- Foot of a floor-mounted welding robot, 2,000 a year. Heights are from the floor, positions from the vertical turning axis.
- Floor plate: four M16 on a 260 mm square.
- Slewing reducer: 164 mm foot at height 192, six M12 screws on a 128 mm circle reaching 20 mm down, and an 8 mm pin at radius 64. Its body is 180 mm across and widens to 222 at height 228. Grease drains at radius 64, toward the front.
- An 86 mm pipe flange hangs under the reducer. Cables come down the pipe and leave at the rear.
- Rear connector plate, 196 x 192 mm, 155 mm behind the axis: M5 screws at ±91 mm, heights 32, 127 and 208. A battery box reaches 42 mm inward, and a cable shelf, 100 mm wide, 105 mm inward at height 35.
- Stop block, 20 x 32 x 37 mm, 129 mm behind the axis, top at height 240: 8.8 kN sideways.
- Turret above: underside at height 250, with a zero notch on the left and a 20 mm stop pin that swings at radius 128, down to height 227.
- Frame earth: M5 screw on bare iron inside the rear opening, 136 mm behind the axis, 66 mm to the left, height 127.
- Loads: 1.25 kN m tilting, 1.13 kN m twisting.
- Welding shop, spatter.

Weight does no harm at the floor, so I take grey iron, sand-cast foot up with cores for the hollow body and the rear box. Side cores form the five recesses in the round wall and the raised seats of the plug and the lifting threads, which would lock the pattern in the sand. The round wall is about 12.5 mm, and 9 mm behind the recesses; the rear box's sides are 17 to 20 mm. Tilting over a corner is the worst case and puts 1,250 / 0.368 = 3.4 kN on one anchor, which is little for M16.

The reducer's seat is a 34 mm floor. The screw heads lie in grease, so the M12 threads must be blind: with the drill's point the holes go 28.4 mm deep and leave 5.6 mm of iron. A cross drilling from the front meets the grease drain and ends in a plug.

The stop block sits 22 mm deep in a milled pocket, so the pocket's walls take the blow and the screw only holds the block down. The top ring ends at 225 mm, 3 mm under the reducer's wide flange and 2 mm under the turret's stop pin. Twelve M12 threads at 128 mm radius take extra range stops. Four more in the sides take eyebolts or fork brackets.

CAD program (CadQuery, mm):

```python
"""Base."""

import math
import cadquery as cq


def polar(r, angle, centre=(0, 0)):
    return centre[0] + r * math.cos(math.radians(angle)), centre[1] + r * math.sin(math.radians(angle))


def bolt_circle(d, count, start=0, centre=(0, 0)):
    return [polar(d / 2, start + 360 * k / count, centre) for k in range(count)]


def grid(us, vs):
    return [(u, v) for u in us for v in vs]


STOCK = 2.5
DRAFT = 1.5
LEAD_IN = 0.5
SLIP = 0.04
PITCH = {3: 0.5, 4: 0.7, 5: 0.8, 6: 1, 8: 1.25, 10: 1.5, 12: 1.75}
CLEAR = {3: 3.4, 4: 4.5, 5: 5.5, 6: 6.6, 8: 9, 10: 11, 12: 13.5, 16: 18}
FOOT_PLAY = 0.12  # of the J1 reducer in the base, where no mesh depends on it
NOTCH = 3
DRILL_POINT = 140
FOOT, FOOT_TOP = 153, 16
LOCATING_EDGE = FOOT - 2
ANCHORS = grid((-130, 130), (-130, 130))
BASE_R, BASE_TOP, BASE_BACK, J1_SEAT = 142, 225, -155, 192
J1_CARRIER_D = 164
J1_FLOOR = 34
J1_CARRIER_BOLTS = bolt_circle(128, 6)
J1_CARRIER_DOWEL = polar(64, 210)
J1_DRAIN = polar(64, 90)
J1_OUTLET = (0, 171.5)
J1_STOP_R = 128
STOP_BLOCK = (20, 32, 37)
STOP_POCKET = BASE_TOP - 22
BASE_EARTH, EARTH_FACE = (-66, 127), -136
SCOOP_R, SCOOP_Z, SCOOP_WEB = 126, (148, 177), 14  # wedge-shaped recesses in the base's side, and half the web between a pair
SCOOPS = {0: (-1, 1), 133: (-1,), 180: (-1, 1)}  # bearing of each web, and its sides that have one
WEB_FACE, LIFT_WEB, BOX_HALF, LIFT_FACE, LIFT_BOX = BASE_R + 2, (0, 162.5), 103, 100.5, (-132, 182)  # four M12 seats for eyebolts or fork brackets
PLATE_BOLTS = grid((-91, 91), (32, 127, 208))
TURRET_R = 120
WAY = {"+X": (1, 0, 0), "-X": (-1, 0, 0), "+Y": (0, 1, 0), "-Y": (0, -1, 0), "+Z": (0, 0, 1), "-Z": (0, 0, -1)}


def point(axis, level, at=(0, 0)):
    """The point at that level along the axis; at holds the other two coordinates in their order."""
    u, v = at
    return {"X": (level, u, v), "Y": (u, level, v), "Z": (u, v, level)}[axis[-1]]


def on(side, level, at=(0, 0)):
    """A place whose z points to that side."""
    return cq.Location(cq.Plane(point(side, level, at), (0, 1, 0) if side[1] == "X" else (1, 0, 0), WAY[side]))


def oblong(u0, u1, v0, v1, r=0):
    sketch = cq.Sketch().push([((u0 + u1) / 2, (v0 + v1) / 2)]).rect(abs(u1 - u0), abs(v1 - v0)).reset()
    return sketch.vertices().fillet(r).reset() if r else sketch


def disc(d, at=(0, 0)):
    return cq.Sketch().push([at]).circle(d / 2).reset()


def prism(axis, sketch, a, b, draft=0, edge=0):
    """Extrudes a sketch from level a to level b, narrowing by the draft; the far edge is rounded."""
    body = cq.Workplane("XY").placeSketch(sketch).extrude(abs(b - a), taper=draft)
    if edge:
        body = body.faces(">Z").edges().fillet(edge)
    if (b < a) != (axis[-1] == "Y"):  # the normal of XZ is -Y
        body = body.mirror("XY")
    plane = cq.Plane.named({"X": "YZ", "Y": "XZ", "Z": "XY"}[axis[-1]], origin=point(axis, a))
    return cq.Workplane(obj=body.val().moved(cq.Location(plane)))


def barrel(profile):
    """Revolves a profile of (radius, level) or (radius, level, fillet) about the Z axis."""
    sketch = cq.Sketch().polygon([p[:2] for p in [*profile, profile[0]]])
    for r, z, *edge in profile:
        if edge:
            sketch = sketch.reset().vertices(cq.selectors.NearestToPointSelector((r, z, 0))).fillet(edge[0])
    return cq.Workplane("XZ").placeSketch(sketch.reset()).revolve(360, (0, 0, 0), (0, 1, 0))


def sign(side):
    return 1 if side[0] == "+" else -1


def facing(side, level, box, height=6, r=0):
    """All that stands over level within the box is milled away."""
    return prism(side, oblong(*box, r), level, level + sign(side) * height)


def sink(side, top, spots, profile):
    tool = cq.Workplane("XZ").polyline(profile).close().revolve(360, (0, 0, 0), (0, 1, 0)).val()
    return cq.Workplane(obj=cq.Compound.makeCompound([tool.moved(on(side, top, at)) for at in spots]))


def bore(side, top, floor, d, spots=((0, 0),), seat=False):
    """Round recesses from top down to floor; a seat has a lead-in."""
    r, deep = d / 2, abs(top - floor)
    mouth = [(r, -LEAD_IN), (r + LEAD_IN, 0)] if seat else [(r, 0)]
    return sink(side, top, spots, [(0, -deep), (r, -deep), *mouth, (0, 0)])


def holes(side, top, depth, d, spots, kind="drill", through=False, beyond=0):
    """Holes to depth under top: "drill", "ream" or "tap"; a blind one ends in its drill's point."""
    r = d / 2
    if through:
        end = [(0, -depth - 0.5), (r, -depth - 0.5)]
    else:
        allowance = {"drill": 0, "ream": 0.2, "tap": PITCH.get(d)}[kind]
        core = round(d - allowance + 0.001, 1) / 2
        drilled = depth + beyond + {"drill": 0, "ream": 1, "tap": 2 * PITCH.get(d, 0)}[kind]  # the drill goes on so much further
        cone = core / math.tan(math.radians(DRILL_POINT / 2))
        end = [(0, -drilled - cone), (core, -drilled)]
        if kind != "drill":
            end += [(core, -depth), (r, -depth)]
    return sink(side, top, spots, [*end, (r, 0), (0, 0)])


def base_casting():
    hollow = barrel([(0, -STOCK), (133, -STOCK), (130, 198, 8), (104, 198, 5), (103, J1_SEAT - J1_FLOOR + 4), (99, J1_SEAT - J1_FLOOR), (0, J1_SEAT - J1_FLOOR)])
    for bearing in SCOOPS:
        hollow = hollow.cut(prism("Z", oblong(SCOOP_R - 9, BASE_R, -70, 70), SCOOP_Z[0] - 9, BASE_TOP).rotate((0, 0, 0), (0, 0, 1), bearing))

    foot = cq.Sketch().rect(2 * FOOT, 2 * FOOT).vertices().chamfer(9).reset().vertices().fillet(4).reset()
    base = prism("Z", foot, -STOCK, FOOT_TOP, DRAFT, 2)
    # the milled edge runs out into a cast chamfer
    base = base.cut(
        cq.Workplane("YZ", origin=(-FOOT, 0, 0))
        .polyline([(LOCATING_EDGE - 2, FOOT_TOP + 1), (LOCATING_EDGE + 3, FOOT_TOP - 4), (LOCATING_EDGE + 3, FOOT_TOP + 1)])
        .close()
        .extrude(2 * FOOT)
    )
    base = base.union(barrel([(0, 0), (BASE_R + 8, 0), (BASE_R + 8, FOOT_TOP - 1), (BASE_R + 3.6, FOOT_TOP + 3, 6), (BASE_R, BASE_TOP + STOCK), (0, BASE_TOP + STOCK)]))
    base = base.union(prism("Z", oblong(-BOX_HALF, BOX_HALF, BASE_BACK - 6, -60, 5), -STOCK, BASE_TOP - 2, 1, 4))  # connector box
    for side in (-1, 1):  # seats of the eyebolts
        base = base.union(prism("X", oblong(-SCOOP_WEB, SCOOP_WEB, *SCOOP_Z), side * 135, side * WEB_FACE))
        base = base.union(prism("X", disc(32, LIFT_BOX), side * 95, side * LIFT_FACE))
    base = base.union(prism("Y", disc(24, J1_OUTLET), 135, BASE_R + 2.5, edge=1))  # seat of the grease plug
    for bearing, sides in SCOOPS.items():
        for side in sides:
            scoop = prism("X", oblong(side * SCOOP_WEB, side * 80, *SCOOP_Z, 5), WEB_FACE + 1, SCOOP_R, 3, 3)
            base = base.cut(scoop.rotate((0, 0, 0), (0, 0, 1), bearing))
    return (
        base.cut(hollow)
        .cut(prism("Y", oblong(-110, 110, -5, BASE_TOP), BASE_BACK - 10, BASE_BACK - STOCK))
        .cut(prism("Y", oblong(-82, 82, 31, 199, 4), BASE_BACK - 10, -110))
        .cut(prism("Y", oblong(-82, 82, 31, 154, 4), -110, -96))
        .cut(prism("Z", disc(184), BASE_TOP + STOCK, J1_SEAT + 6, DRAFT, 3))
        .cut(prism("Z", disc(92), 150, 200))
        .union(prism("Z", oblong(-26, 26, BASE_BACK + 1.5, -100, 5), BASE_TOP + STOCK, 183, edge=3))  # boss of the stop block
        .union(prism("Y", oblong(-11, 11, 160, 204, 5), 98, 136))  # carries the grease outlet
        .union(prism("Y", oblong(BASE_EARTH[0] - 22, BASE_EARTH[0] + 9, BASE_EARTH[1] - 9, BASE_EARTH[1] + 9, 4), EARTH_FACE - 2, -108))  # earth lug
    )


# A witness notch. Each axis has one on both of its links; at its zero a gauge blade drops into the pair
notch_from, notch_to = 4 - BASE_R - NOTCH / 2, 3 - TURRET_R + NOTCH / 2
notch = (
    cq.Workplane("XY", origin=((notch_from + notch_to) / 2, 0, BASE_TOP - 1.5))
    .slot2D(notch_to - notch_from, NOTCH)
    .extrude(1.5)
)

BASE_CUTS = [
    # foot
    facing("-Z", 0, (-165, 165, -165, 165)),
    # locating edge
    facing("-Z", FOOT_TOP + 1, (-175, 175, LOCATING_EDGE, FOOT + 20), FOOT_TOP + 1, 10),
    # anchor holes
    holes("-Z", 0, FOOT_TOP, CLEAR[16], ANCHORS, through=True),
    # top ring
    facing("+Z", BASE_TOP, (-145, 145, -157, 145)),
    # room for the reducer
    bore("+Z", BASE_TOP, J1_SEAT + 4, 190),
    # carrier seat
    bore("+Z", J1_SEAT + 4, J1_SEAT, J1_CARRIER_D + FOOT_PLAY, seat=True),
    # carrier bolts
    holes("+Z", J1_SEAT, 23, 12, J1_CARRIER_BOLTS, "tap"),  # blind: their heads lie in the grease
    # holes for range stops
    holes("+Z", BASE_TOP, 16, 12, bolt_circle(2 * J1_STOP_R, 12, 15), "tap"),
    # carrier dowel
    holes("+Z", J1_SEAT, 12, 8, [J1_CARRIER_DOWEL], "ream"),
    # grease way
    holes("+Z", J1_SEAT, J1_SEAT - J1_OUTLET[1] + 5, 10, [J1_DRAIN]),  # takes in the point of the outlet's drill
    # grease outlet
    holes("+Y", BASE_R + 2.5, 14, 10, [J1_OUTLET], "tap", beyond=63),
    # stop pocket
    facing("+Z", STOP_POCKET, (-STOP_BLOCK[0] / 2 - SLIP, STOP_BLOCK[0] / 2 + SLIP, -J1_STOP_R - 21, -J1_STOP_R + 19), BASE_TOP - STOP_POCKET, 4),
    # stop bolt
    holes("+Z", STOP_POCKET, 13.5, 8, [(0, -J1_STOP_R - 1)], "tap"),
    notch,
    # plate face
    facing("-Y", BASE_BACK, (-105, 105, -2, BASE_TOP), 7),
    # plate screws
    holes("-Y", BASE_BACK, 11, 5, PLATE_BOLTS, "tap"),
    # earth spot
    bore("-Y", EARTH_FACE - 2, EARTH_FACE, 30, [BASE_EARTH]),
    # earth screw
    holes("-Y", EARTH_FACE, 11, 5, [BASE_EARTH], "tap"),
    # lifting threads
    *(holes(side, sign(side) * face, depth, 12, [at], "tap", True) for side in ("+X", "-X") for face, depth, at in ((WEB_FACE, 27, LIFT_WEB), (LIFT_FACE, 18.5, LIFT_BOX))),
]

piece = base_casting()
for tool in BASE_CUTS:
    piece = piece.cut(tool)

result = piece
```
